The joints of a hydraulic underwater arm each turn on a steel pin of 24.94 mm. The inner link has two ears, each 20 mm thick with a 32 mm bore, and their outer faces are 66 mm apart. The outer link's cheeks stand 72 mm apart. We need the bearing for one ear; two serve each joint.

It carries 17 kN across the pin while the joint turns through 120° at up to 55°/s, and it also keeps the link central between the cheeks. At the root of each arm the pin stands upright, and there the two bearings also keep the arm from tipping: up to 1.1 kN m from the load in its hand (68 kg, 1.62 m out), and the arm's own weight besides. On some joints a magnetic ring, 42.2 mm bore, 66 mm outside and 2 mm thick, is glued to the ear's outer face. The bearing must centre that ring and keep the cheek off it.

Everything runs in seawater, with hardly any grease left after a while. 120 a year.

The motion is slow and the load high, in seawater: at first sight a case for a plain bronze bush. The upright pins rule it out.

With a flange, a bronze bush has a bore 20.85 mm long, of which the chamfers leave 19.85 to bear, so on a level pin the pressure is 17,000 / (25 x 19.85) = 34 MPa. Phosphor bronze takes about 40 in slow motion. On an upright pin the middles of two such bushes are 51 mm apart, so the load in the hand adds 1,080 / 0.051 = 21 kN to one of them. That makes 38 kN and 77 MPa, before the arm's own weight.

So every ear gets a wound glass-fibre bush with a PTFE liner, 25 x 32 x 20 mm and good for 140 MPa. It runs without grease, and with one kind for all joints a weaker bush can't end up on an upright pin. The middles of these bushes are 46 mm apart, so the load in the hand adds 1,080 / 0.046 = 23.5 kN. With the 17 kN that makes 40.5 kN, and 40,500 / (25 x 20) = 81 MPa. The 59 MPa that are left would bear another 1.3 kN m, which is room for the arm's own weight.

The bush is 32.04 mm across, a press fit of 0.04, and is pressed in flush with the ear's outer face. A liner can't be reamed, so I order the bush to have a bore of at least 25 mm once it is in place, which leaves 0.06 or more on the pin. A rough pin would wear the liner; I ask the pin's designer to have it ground to Ra 0.4.

Each side has 3 mm between ear and cheek. A ring of phosphor bronze, 26 x 42 x 2.85 mm and glued to the ear, fills it but for 0.15, and takes the side load. A stepped plug in the bush centres the bronze ring while the glue sets, and the wider bore keeps it off the pin as the liner wears, so that the pin never presses on the magnet. At 42 mm across, the bronze ring fits inside the magnetic ring and centres it. It stands 0.85 mm higher than the magnetic ring, so the cheek rubs on bronze and never on the magnet. The bronze ring is a piece of its own, turned to those three sizes with 0.5 mm chamfers; the program below builds the bush.

The part in FreeCAD (millimetres):

```python
"""Pivot bush, wound from glass fibre. The ear's outer face, which takes the separate bronze ring, is at z = 0."""

import FreeCAD as App
import Part
from FreeCAD import Vector

PRESS = 0.04
edge = 0.5  # Free edges get a chamfer

BIG_PIN_D = 25
BIG_BUSH_D = 32
EAR_THICK = 20

bush = Part.makeCylinder((BIG_BUSH_D + PRESS) / 2, EAR_THICK, Vector(0, 0, -EAR_THICK))
bush = bush.makeChamfer(edge, [e for e in bush.Edges if isinstance(e.Curve, Part.Circle)])
bore = Part.makeCylinder(BIG_PIN_D / 2, EAR_THICK + 2, Vector(0, 0, -EAR_THICK - 1))  # its PTFE liner bears from end to end

result = bush.cut(bore)
Part.show(result)
```
